Forty of these are needed a year, four per machine. Each one links the forearm of a hand-posed laser arm to a post that pans the laser.

Measured from the wrist pivot, which is level:
- The forearm is two plates, 2.5 mm apart and 6 mm wide, with ends of 3 mm radius round a 2 mm pivot. It must swing through 150° above this part.
- The pan pivot is upright, 2 mm in diameter and 6.5 mm outward. The post's top plate turns against this part, 8.5 mm below the wrist pivot.
- The pan pivot clamps 7.5 mm in all, of which the post takes 2.5 mm.
- Both pivots squeeze with about 50 N, and friction holds the pose.
- Post, laser and holder weigh about 10 g.

The two pivots are at right angles, so the part is a level bar with an upright lug.

The lug is 2.5 mm thick to fill the gap between the forearm's plates, and 6 mm wide like them. The clamped length leaves 7.5 - 2.5 = 5 mm for the bar. Its underside is at 8.5 mm, so its top is 3.5 mm below the wrist pivot. The plates' 3 mm ends pass over it with 0.5 mm to spare, and the forearm can swing down to about 4° past level, where it meets the bar's back end.

At the pan pivot the bar ends in a 7 mm boss, which leaves 2.4 mm of nylon round the 2.2 mm hole. The other end runs 7 mm back past the wrist.

Weight hardly matters here. PA12 powder printing makes the crossed shape in one piece, with the lug laid flat so that it bends along the layers.

The part in build123d (millimetres):

```python
"""Wrist bar."""

from build123d import *

LINK_W = 6
LINK_T = 2.5
PIVOT_HOLE = 2.2
BAR_DROP, BAR_T, BAR_IN, BAR_OUT, PAN_BOSS = 6, 5, 7, 6.5, 7

top = BAR_T / 2 - BAR_DROP
with BuildPart() as bar:
    with BuildSketch(Plane.XY.offset(top)):
        with Locations((BAR_OUT, 0)):
            Circle(PAN_BOSS / 2)
            Rectangle(BAR_IN + BAR_OUT, LINK_W, align=(Align.MAX, Align.CENTER))
            Circle(PIVOT_HOLE / 2, mode=Mode.SUBTRACT)
    extrude(amount=-BAR_T)
    with BuildSketch(Plane.XZ):
        Circle(LINK_W / 2)
        Rectangle(LINK_W, -top, align=(Align.CENTER, Align.MAX))
        Circle(PIVOT_HOLE / 2, mode=Mode.SUBTRACT)
    extrude(amount=LINK_T / 2, both=True)

result = bar.part
```
